The side panels of a laser cutting machine, 2 mm thick and up to 16 kg, hang on hooks at the bottom, and this part ties their upper edge, and once a machine the end of the front shell, to a frame tube. Taking the panel's inner face and the tube's top as datums, an M5 thread in the tube lies 26 mm in; a moving bellows begins 37 mm in, a pinion passes 14 mm from the panel at 21 to 43 mm height, and the panel's own top flange covers the first 8 mm at 33 mm height. The screw is driven from above, up to three of these parts sit on one panel and must all meet their threads although their places along it scatter by about 1 mm, and at eight a machine we use 1600 a year in a dusty shop.

What is asked for is a small angle between a panel and a tube, in a gap that a bellows and a pinion also use. I laser-cut it from 2 mm DC01, the panel's own thickness, bend it once and weld it to the panel.

The foot is 33 mm long, so its toe stays 4 mm from the bellows. The upright leg is 25 mm high and ends 8 mm under the panel's flange. As it is only 2 mm thick, the pinion passes it at 12 mm. Between flange and bellows 29 mm stay open above the screw for the key. The tab is 30 mm wide.

The hole is a slot, 5.5 mm wide and 8.5 mm long, that runs along the panel. It gives the M5 screw 1.75 mm each way, which takes up the scatter of welding when several tabs must meet their threads. Across the panel it has only the usual clearance, so the panel's face stays in line.

The part in FreeCAD (millimetres):

```python
"""Panel tab.

The origin is the slot's middle, on the tube's top. x points to the panel, whose inner face lies at x = 26; y runs along the panel, z points up.
RIGHT, FRAME_X and TAB_X count from the middle of the machine's table.
"""

import math
import FreeCAD as App
import Part
from FreeCAD import Vector

SHEET = 2  # panels and covers
RIGHT = 1040
TAB_W = 30
TAB_X = 1012
FRAME_X = RIGHT - SHEET
CLEARANCE = {4: 4.5, 5: 5.5, 6: 6.6, 8: 9, 10: 11, 12: 13.5}

x = TAB_X
toe = 7
hole = CLEARANCE[5]

# Section of the bent sheet, with an inside radius of one thickness
face_x = FRAME_X - x
height = 25
y = -TAB_W / 2
inner = SHEET
outer = inner + SHEET
bend_x = face_x - outer
bend_z = outer
c = math.cos(math.radians(45))

p1 = Vector(-toe, y, 0)
p2 = Vector(bend_x, y, 0)
p3 = Vector(face_x, y, bend_z)
p4 = Vector(face_x, y, height)
p5 = Vector(face_x - SHEET, y, height)
p6 = Vector(face_x - SHEET, y, bend_z)
p7 = Vector(bend_x, y, SHEET)
p8 = Vector(-toe, y, SHEET)
outer_mid = Vector(bend_x + outer * c, y, bend_z - outer * c)
inner_mid = Vector(bend_x + inner * c, y, bend_z - inner * c)

section = Part.Wire([
    Part.makeLine(p1, p2),
    Part.Arc(p2, outer_mid, p3).toShape(),
    Part.makeLine(p3, p4),
    Part.makeLine(p4, p5),
    Part.makeLine(p5, p6),
    Part.Arc(p6, inner_mid, p7).toShape(),
    Part.makeLine(p7, p8),
    Part.makeLine(p8, p1),
])
tab = Part.Face(section).extrude(Vector(0, TAB_W, 0))

# a slot takes up the scatter of welding
r = hole / 2
h = 3 / 2
slot = Part.Wire([
    Part.makeLine(Vector(r, -h, 0), Vector(r, h, 0)),
    Part.Arc(Vector(r, h, 0), Vector(0, h + r, 0), Vector(-r, h, 0)).toShape(),
    Part.makeLine(Vector(-r, h, 0), Vector(-r, -h, 0)),
    Part.Arc(Vector(-r, -h, 0), Vector(0, -h - r, 0), Vector(r, -h, 0)).toShape(),
])
result = tab.cut(Part.Face(slot).extrude(Vector(0, 0, SHEET)))
Part.show(result)
```
